Between a gear housing and its servo motor goes an adapter that closes the oil room and holds the motor's pinion in mesh. Positions are (across, up) from the motor's axis, seen from the motor's side.

Housing side: a flat face 120 mm wide, from -92 to 58 up, sealed by a gasket. M6 tapped holes at (±53, 50.5), (±53, -17) and (±53, -84.5). Two reamed holes for 6 × 30 mm pins at (-53, -51) and (53, 17). These pins must guide the motor before its teeth meet, which they do 18 mm before it is home. The wheel's shaft, 38 mm below the motor's axis, ends 1.3 mm from the adapter.

Motor side: an 89 mm square flange, a spigot 50 mm across and 9 mm long with an O-ring, and four blind M6 holes on a 70 mm circle at 30°, 150°, 210° and 330°.

A jam puts 12.6 Nm on the motor's pinion. IP54. 4,000 a year.

Motor and housing have different hole patterns, so the plate is screwed to each in turn. The motor's blind holes mean its four screws come from the gear side, on spot faces 3 mm deep. Their holes lead from the oil room to the flange joint outside the O-ring, so each head needs a 1 mm copper sealing washer under it. The heads then stand 4 mm out, well to the side of the wheel's shaft. The six housing screws go in beside the motor's flange, with heads sunk 6 mm, flush with the face.

The plate is 10 mm thick, enough for the 9 mm spigot. The bore has a 1 mm chamfer on the motor side to lead the O-ring in. Pockets 5.5 mm deep on the gear side leave a 4.5 mm floor, a collar round the bore and ribs to the screws. The motor side has no pockets, and nothing projects toward the wheel's shaft.

Die casting in A380 gives pockets and cored holes at this volume. Both faces are then milled. The bore and the two 5.98 mm pin holes are cut in one set-up, because their spacing decides how the gears mesh. The pins are pressed in and stand 20 mm out. Past the 0.8 mm gasket, that puts them 1.2 mm into their holes when the teeth meet.

CAD program (CadQuery, mm):

```python
"""Motor plate."""

import math
import cadquery as cq

AXIS_Z = 80  # wheel's shaft above the gear housing's feet, from which the heights below count
CENTRES = 38  # motor axis above the wheel's shaft
MOTOR_Z = AXIS_Z + CENTRES
STOCK = 0.5  # on die-cast faces that are machined
CLEARANCE = {3: 3.4, 4: 4.5, 6: 6.6, 8: 9}
HALF_W = 60
PLATE_LOW, PLATE_TOP = 26, 176
WALL = 4
PLATE_SCREWS = [(y, z) for z in (33.5, 101, 168.5) for y in (-53, 53)]
PLATE_DOWELS = [(-53, 67), (53, 135)]
DOWEL_D = 6
DOWEL_LEAD = 0.5
PLATE_T = 10
PLATE_POCKET = 5.5
PLATE_CBORE = (11, 6)
SPIGOT_D = 50
FLANGE_SCREWS = [(35 * math.cos(math.radians(a)), 35 * math.sin(math.radians(a))) for a in (30, 150, 210, 330)]
FLANGE_SEAT = (12.5, 3)  # spot faces in the plate

PLATE_HOLES = [(y, z - MOTOR_Z) for y, z in PLATE_SCREWS]
PLATE_PINS = [(y, z - MOTOR_Z) for y, z in PLATE_DOWELS]
LOW, HIGH = PLATE_LOW - MOTOR_Z, PLATE_TOP - MOTOR_Z
MIDDLE = (LOW + HIGH) / 2


def plate_opening():
    """What the rim and its bosses leave free."""
    s = cq.Sketch().push([(0, MIDDLE)]).rect(2 * (HALF_W - 5), HIGH - LOW - 11).reset()
    for x, y in PLATE_HOLES + PLATE_PINS:
        up = {PLATE_HOLES[0][1]: -10, PLATE_HOLES[-1][1]: 10}.get(y, 0)
        boss = cq.Sketch().rect(37, 17 + 2 * abs(up)).vertices().fillet(5).reset()
        s = s.push([(x + math.copysign(10, x), y + up)]).face(boss, mode="s").reset()
    return s.clean().vertices(">X or <X or >Y or <Y").fillet(2.5).reset()


def plate_bays():
    """The pockets between the rim, the motor's seat and the middle rib."""
    seat_r = SPIGOT_D / 2 + 5
    bays = plate_opening().circle(seat_r, mode="s")
    for x, y in FLANGE_SCREWS:
        angle = math.degrees(math.atan2(y, x))
        bays = bays.push([(0.75 * x, 0.75 * y)]).slot(34 - 17, 17, angle, mode="s").reset()
    bays = bays.rect(WALL, 2 * PLATE_TOP, mode="s").clean()

    # corners lie along the rib and where the screw bosses leave the round seat
    return (
        bays.vertices()
        .filter(lambda v: abs(abs(v.X) - WALL / 2) < 1e-3 or abs(math.hypot(v.X, v.Y) - seat_r) < 1e-3)
        .fillet(2)
        .reset()
    )


def plate_casting():
    """The gear side is z = 0, the motor's axis the origin."""
    body = (
        cq.Workplane("XY", origin=(0, MIDDLE, -STOCK))
        .placeSketch(cq.Sketch().rect(2 * HALF_W, HIGH - LOW).vertices().fillet(3).reset())
        .extrude(PLATE_T + 2 * STOCK, taper=1.5)
        .faces(">Z")
        .edges()
        .fillet(2.5)
    )
    pockets = (
        cq.Workplane("XY", origin=(0, 0, -STOCK))
        .placeSketch(plate_bays())
        .extrude(PLATE_POCKET + STOCK, taper=4)
        .faces(">Z")
        .edges()
        .fillet(1.2)
    )
    return body.cut(pockets)


r = SPIGOT_D / 2
bore = (
    cq.Workplane("XZ")
    .polyline([(0, 0), (r, 0), (r, PLATE_T - 1), (r + 1, PLATE_T), (0, PLATE_T)])
    .close()
    .revolve(360, (0, 0), (0, 1))
)

result = (
    plate_casting()
    .intersect(cq.Workplane("XY").box(300, 300, PLATE_T, centered=(True, True, False)))
    .cut(bore)
    # motor side
    .copyWorkplane(cq.Workplane("XY", origin=(0, 0, PLATE_T)))
    .pushPoints(PLATE_HOLES)
    .cboreHole(CLEARANCE[6], *PLATE_CBORE)
    .pushPoints(PLATE_PINS)
    .cskHole(DOWEL_D - 0.02, DOWEL_D + 2 * DOWEL_LEAD, 90)
    # gear side
    .copyWorkplane(cq.Workplane(cq.Plane((0, 0, 0), (1, 0, 0), (0, 0, -1))))
    .pushPoints([(x, -y) for x, y in FLANGE_SCREWS])
    .cboreHole(CLEARANCE[6], *FLANGE_SEAT)
)
```
